Two proximity switches must tell a machine's control whether the spindle's tool is clamped or released. This bracket holds them.

- Datum: spindle axis, and the underside of the release cylinder (z = 0, up).
- Target: a steel disc 110 mm across and 8 mm thick on the axis. Its mid-height is z = -18 when clamped and z = -30.5 when released.
- Switches: M12 x 1, 60 mm long, looking along +x at the disc's rim, each with a 17 mm lock nut. They sense up to 4 mm; the faces should stand at x = -55.5.
- Cylinder underside: two M6 threads at x = -120, y = ±30.
- Each switch must see the disc in one position only.
- Surroundings: vibration from milling, oil mist.
- Quantity: 40 a year.

The two heights are only 12.5 mm apart, and the switches are 12 mm thick, so stacked one above the other their nuts would collide. Setting them 20 mm apart sideways as well puts their axes 23.6 mm apart, and the nuts clear.

At the other end of the stroke the disc's edge is 12.5 - 4 = 8.5 mm from a switch's axis, outside its 6 mm radius, so each sees one position. Being 10 mm off centre opens the gap at each axis to about 1.4 mm, well within 4.

The bracket is a 4 mm steel angle, 80 mm wide, laser-cut, bent once and zinc plated. The upper leg lies under the cylinder on two M6 screws. The other hangs 50 mm down, its near face 86.5 mm from the axis. The switches screw into threads tapped in it, so their gap can be set by turning before the nut is locked. The upper hole's edge is only 4 mm from the start of the bend, which would pull it out of round, so both switch holes are drilled and tapped after bending.

The part in FreeCAD (millimetres):

```python
"""Release bracket.

x and y run from the spindle axis. z = 0 is the spindle's gauge line, not the brief's datum:
the underside of the release cylinder is at z = 675 (RELEASE_Z).
"""

import math
import FreeCAD as App
import Part
from FreeCAD import Vector

UP = Vector(0, 0, 1)
LEFT = Vector(-1, 0, 0)
CLEARANCE = 6.6  # M6
SWITCH_D = 12
SWITCH_SEAT = 35
SWITCH_GAP = 1
SWITCH_BRACKET_T = 4
DRAWBAR_TOP = 640
RELEASE_Z = 675
RELEASE_STROKE = 12.5
RELEASE_GAP = 5
STRIKER_Z = DRAWBAR_TOP + RELEASE_GAP
STRIKER_HEAD = 8
SWITCH_DISC_D = 110
SWITCH_DISC_T = 8

RELEASE_SWITCH_X = -SWITCH_DISC_D / 2 - SWITCH_GAP / 2
leg = RELEASE_SWITCH_X - SWITCH_SEAT + SWITCH_BRACKET_T

# Section of the bent sheet, with an inside radius equal to its thickness
t = SWITCH_BRACKET_T
back, bottom, half_width = -132, STRIKER_Z - 20, 40
inner, outer = t, 2 * t
bend_x, bend_z = leg - outer, RELEASE_Z - outer


def section_point(x, z):
    return Vector(x, -half_width, z)


def bend(r):
    """The quarter arc of the bend, from the top plate to the leg."""
    s = r * math.sqrt(0.5)
    return Part.Arc(
        section_point(bend_x, bend_z + r),
        section_point(bend_x + s, bend_z + s),
        section_point(bend_x + r, bend_z),
    ).toShape()


section = Part.Wire([
    Part.makeLine(section_point(back, RELEASE_Z), section_point(bend_x, RELEASE_Z)),
    bend(outer),
    Part.makeLine(section_point(leg, bend_z), section_point(leg, bottom)),
    Part.makeLine(section_point(leg, bottom), section_point(leg - t, bottom)),
    Part.makeLine(section_point(leg - t, bottom), section_point(leg - t, bend_z)),
    bend(inner),
    Part.makeLine(section_point(bend_x, RELEASE_Z - t), section_point(back, RELEASE_Z - t)),
    Part.makeLine(section_point(back, RELEASE_Z - t), section_point(back, RELEASE_Z)),
])
bracket = Part.Face(section).extrude(Vector(0, 2 * half_width, 0))

holes = []
# Release switches, through the leg
for y, drop in ((-10, 0), (10, RELEASE_STROKE)):
    z = STRIKER_Z + STRIKER_HEAD + SWITCH_DISC_T / 2 - drop
    holes.append(Part.makeCylinder(SWITCH_D / 2, t + 2, Vector(leg + 1, y, z), LEFT))
# Bracket screws, through the top plate
for y in (-30, 30):
    holes.append(Part.makeCylinder(CLEARANCE / 2, t + 2, Vector(-120, y, RELEASE_Z - t - 1), UP))

result = bracket.cut(holes)
Part.show(result)
```
